A servo motor's shaft carries, by distance behind the flange face: a gear with a 28 mm bore, an 8 × 7 × 50 key and an M8 end bolt (−82 to −22.5); a 35 mm bore collar (to −3); a 45 mm oil seal (0 to 8); a 45 mm bearing fixed both ways (12 to 31); a keyed 50 mm bore rotor core between two 6 mm rings (44 to 156); a keyed 40 mm bore brake hub (169 to 193); a 30 mm bearing (222 to 238); and, at its tail (241), an encoder spindle with a 10 mm stub, 8 mm long, and an M4 screw. It passes 71.1 N m at up to 3,000 rpm, with 1,470 N across it at −40 and 490 N along it, in a warm motor with gear oil at the seal. Yearly need: 4,000.

C45 bar suits this: it turns well, and it can be induction-hardened just under the seal lip. The bearing seats are ground.

The thickest place is a 56 collar between bearing and rotor core. Diameters fall from there to both ends, so everything goes on from its own side, up to a shoulder or to the piece before it. The seal track is 44.96 and the bearing seat 45.01, so the bearing slides over the track without marking it.

The weakest section is the 28 end at its keyway. Taken as a plain 24 mm bar, it sees 16 × 71,100 / (π × 24³) = 26 MPa of shear at peak torque. The radial load adds at most 32 × 1,470 × 19 / (π × 24³) = 21 MPa of bending. Both are low for C45.

Circlip grooves of 42.5 and 37.5 hold front bearing and hub. All three keyways lie on one side, so they are milled in one setting. The tail is bored 10 for the encoder's stub, with an M4 thread at the bottom of the bore.

The model, in build123d:

```python
"""Shaft. Its z is the distance behind the flange face."""

import math
from build123d import *

COARSE_PITCH = {3: 0.5, 4: 0.7, 5: 0.8, 6: 1.0, 8: 1.25}
OIL_SEAL = (45, 62, 8)  # DIN 3760 A
FRONT_BEARING, FRONT_BEARING_AT = (45, 85, 19), 12  # 6209-2RS C3
RETAINER_AT = FRONT_BEARING_AT + FRONT_BEARING[2]
COLLAR_AT = -3
SHAFT_END_D, SHAFT_END_L, SHAFT_TIP, COLLAR_SEAT_D, SHAFT_TAIL = 28, 60, -81, 35, 241
GEAR_SEAT = SHAFT_END_D + 0.02  # n6 in H6, so that the gear doesn't rock on its key
SHAFT_COLLAR_D, CORE_SEAT_D, HUB_SHOULDER_D, HUB_SEAT_D, TAIL_SHOULDER_D = 56, 50, 46, 40, 37
GEAR_KEY = dict(w=8, h=7, length=50, at=-50, sunk=4)  # 40 MPa on its flank at 71 N m
ROTOR_KEY = dict(w=10, h=8, length=90, at=100, sunk=5)
HUB_KEY = dict(w=12, h=8, length=20, at=181, sunk=5)
FRONT_CLIP, HUB_CLIP = (42.5, 54, 1.75), (37.5, 48, 1.75)  # DIN 471 45 and 40: groove, outside, thickness
REAR_BEARING, REAR_BEARING_AT = (30, 62, 16), 222  # 6206-2RS C3; it passes through the brake, and stays on the shaft when the rear end comes off
CENTRE_THREAD, STUB_D, STUB_L, STUB_THREAD = 24, 10, 8, 11
STACK_AT, SHEETS, SHEET_T = 50, 200, 0.5
STACK_L = SHEETS * SHEET_T
STACK_END = STACK_AT + STACK_L
BALANCE_T = 6
HUB_AT = 169
HUB_L = 24


def half_section(points):
    with BuildSketch(Plane.XZ) as section:
        Polygon(*points, align=None)
    return section.sketch


def rod(d, z0, z1, mode=Mode.SUBTRACT):
    """A cylinder from z0 to z1 at each current location; a hole unless told otherwise."""
    with Locations((0, 0, (z0 + z1) / 2)):
        Cylinder(d / 2, abs(z1 - z0), mode=mode)


def tap_drill_depth(d, depth):
    return depth + math.copysign(2 * COARSE_PITCH[d], depth)


def tapped(d, face, depth):
    """A blind metric thread from z = face, with its tap drill two pitches deeper."""
    rod(d, face, face + depth)
    rod(round(d - COARSE_PITCH[d] + 0.01, 1), face, face + tap_drill_depth(d, depth))


def make_key(key):
    """DIN 6885 A, lying along Z with its floor at x = 0."""
    with BuildPart() as part:
        with BuildSketch(Plane.YZ):
            SlotOverall(key["length"], key["w"], rotation=90)
        extrude(amount=key["h"])
    return part.part


FRONT_SEAT, REAR_SEAT, SEAL_TRACK = FRONT_BEARING[0] + 0.01, REAR_BEARING[0] + 0.01, OIL_SEAL[0] - 0.04
CLIP_GROOVES = [(FRONT_CLIP[0], FRONT_BEARING_AT - FRONT_CLIP[2] - 0.1, FRONT_BEARING_AT), (HUB_CLIP[0], HUB_AT + HUB_L, HUB_AT + HUB_L + HUB_CLIP[2] + 0.1)]
SHAFT_STEP = SHAFT_TIP + SHAFT_END_L
SHAFT_FRONT = [(GEAR_SEAT / 2 - 1, SHAFT_TIP), (GEAR_SEAT / 2, SHAFT_TIP + 1.5), (GEAR_SEAT / 2, SHAFT_STEP), (COLLAR_SEAT_D / 2, SHAFT_STEP + 4),
               (COLLAR_SEAT_D / 2, COLLAR_AT), (SEAL_TRACK / 2 - 0.6, COLLAR_AT), (SEAL_TRACK / 2, COLLAR_AT + 1.2),
               (SEAL_TRACK / 2, FRONT_BEARING_AT - 1), (FRONT_SEAT / 2, FRONT_BEARING_AT - 0.5), (FRONT_SEAT / 2, RETAINER_AT), (SHAFT_COLLAR_D / 2 - 0.5, RETAINER_AT), (SHAFT_COLLAR_D / 2, RETAINER_AT + 0.5)]
SHAFT_REAR = [(REAR_SEAT / 2 - 1, SHAFT_TAIL), (REAR_SEAT / 2, SHAFT_TAIL - 1.5), (REAR_SEAT / 2, REAR_BEARING_AT), (TAIL_SHOULDER_D / 2, REAR_BEARING_AT), (TAIL_SHOULDER_D / 2, HUB_AT + HUB_L + 6),
              (HUB_SEAT_D / 2, HUB_AT + HUB_L + 4.5), (HUB_SEAT_D / 2, HUB_AT), (HUB_SHOULDER_D / 2, HUB_AT), (HUB_SHOULDER_D / 2, STACK_END + BALANCE_T + 3), (CORE_SEAT_D / 2, STACK_END + BALANCE_T + 1),
              (CORE_SEAT_D / 2, STACK_AT - BALANCE_T), (SHAFT_COLLAR_D / 2, STACK_AT - BALANCE_T)]
SHAFT_KEYS = [(SHAFT_END_D, GEAR_KEY), (CORE_SEAT_D, ROTOR_KEY), (HUB_SEAT_D, HUB_KEY)]

with BuildPart() as shaft:
    revolve(half_section([(0, SHAFT_TIP), *SHAFT_FRONT, *SHAFT_REAR[::-1], (0, SHAFT_TAIL)]), Axis.Z)
    for d, z0, z1 in CLIP_GROOVES:
        revolve(half_section([(d / 2, z0), (d, z0), (d, z1), (d / 2, z1)]), Axis.Z, mode=Mode.SUBTRACT)
    for d, key in SHAFT_KEYS:
        with Locations((d / 2 - key["sunk"], 0, key["at"])):
            add(make_key(key), mode=Mode.SUBTRACT)
    tapped(8, SHAFT_TIP, CENTRE_THREAD)
    rod(STUB_D, SHAFT_TAIL - STUB_L - 2, SHAFT_TAIL)
    tapped(4, SHAFT_TAIL - STUB_L - 2, -STUB_THREAD)

result = shaft.part
```
